Two posts on a slewing plate carry a spray cannon's tilting arms, one at each side.

Datum: the plate's top, and the post's inner face, 206 mm from the middle.
- The tilt pin's 16 mm threaded end passes through 532 mm up.
- The arm swings 3 mm inside the inner face.
- On one side only, the tilt cylinder's foot pin, also 16 mm at its end, passes through 47 mm up. The cylinder's eye begins 33 mm outside the inner face and is 46 mm wide.
- On that side a boss, 45 mm across, carries the foot pin between post and eye. A 6 mm cheek, 102 mm high, closes the post's outer side at the foot and is welded to post, plate and boss.
- On both sides an 8 mm doubler is welded to the post behind the tilt pin's hole. The pin's nut clamps both.
- The plate has two 9 mm drain holes inside each post's foot.
- The cylinder loads its foot pin with up to 5.6 kN fore and aft. As it stands outside the posts, the tilt pin beside it takes up to 6.3 kN the other way.
- One piece should serve both sides. The pins must line up across the pair.
- Outdoors, wet.
- 300 a year.

The load runs fore and aft, so the post needs its depth that way, while sideways there are only 33 mm. A channel fits: 90 mm deep, 26 wide, bent from 4 mm S355, with its web inward. The flanges end 7 mm short of the cylinder's eye.

At the plate the moment is 6.3 × 0.532 − 5.6 × 0.047 = 3.1 kN m. The section modulus is about 11,700 mm³, so one post alone would see some 265 MPa in bending, below the yield of 355.

The middle of the cylinder's eye lies 56 mm outside the inner face, so the cylinder also twists the foot by 5.6 × 56, some 310 N m. The open channel can't take that: its flanges would have to resist it as a pair of forces of 310 / 0.086 = 3.6 kN, 47 mm above the plate, which alone bends each to some 375 MPa. The cheek closes the foot to a box of about 86 × 21 mm, where the twist makes only 310,000 / (2 × 86 × 21 × 4) = 21 MPa of shear. The post with the cylinder must therefore never be used without its cheek.

It is 562 mm tall, which leaves 30 mm above the tilt pin. Both 16.25 mm holes lie on the web's centre line, so the same piece turns round for the other side, where the lower hole stays empty. They are drilled in line after welding, since the heat would pull them apart.

The part in FreeCAD (millimetres):

```python
"""Upright. A channel on z = 0, open to +x."""

import FreeCAD as App
import Part
from FreeCAD import Vector

TABLE_Z = 1386
TABLE_T = 12
TABLE_TOP = TABLE_Z + TABLE_T
PIVOT_Z = 1930
UPRIGHT = (90, 26, 4)
UPRIGHT_TOP = 1960
PIN_SCREW = (16, 24)
PIN_HOLE = PIN_SCREW[0] + 0.25
CYLINDER_FOOT_Z = 1445


def rounded_block(x, length, width, height, radius):
    """A block from x on, centred on y = 0, with its two upright edges at x rounded."""
    block = Part.makeBox(length, width, height, Vector(x, -width / 2, 0))
    edges = [e for e in block.Edges
             if abs(e.CenterOfMass.x - x) < 0.01 and e.BoundBox.ZLength > height / 2]
    return block.makeFillet(radius, edges)


w, flange, t = UPRIGHT
height = UPRIGHT_TOP - TABLE_TOP
outside = rounded_block(0, flange, w, height, 2 * t)
inside = rounded_block(t, flange, w - 2 * t, height, t)
upright = outside.cut(inside)
for z in (PIVOT_Z, CYLINDER_FOOT_Z):
    upright = upright.cut(Part.makeCylinder(PIN_HOLE / 2, t + 2, Vector(-1, 0, z - TABLE_TOP), Vector(1, 0, 0)))

result = upright
Part.show(result)
```
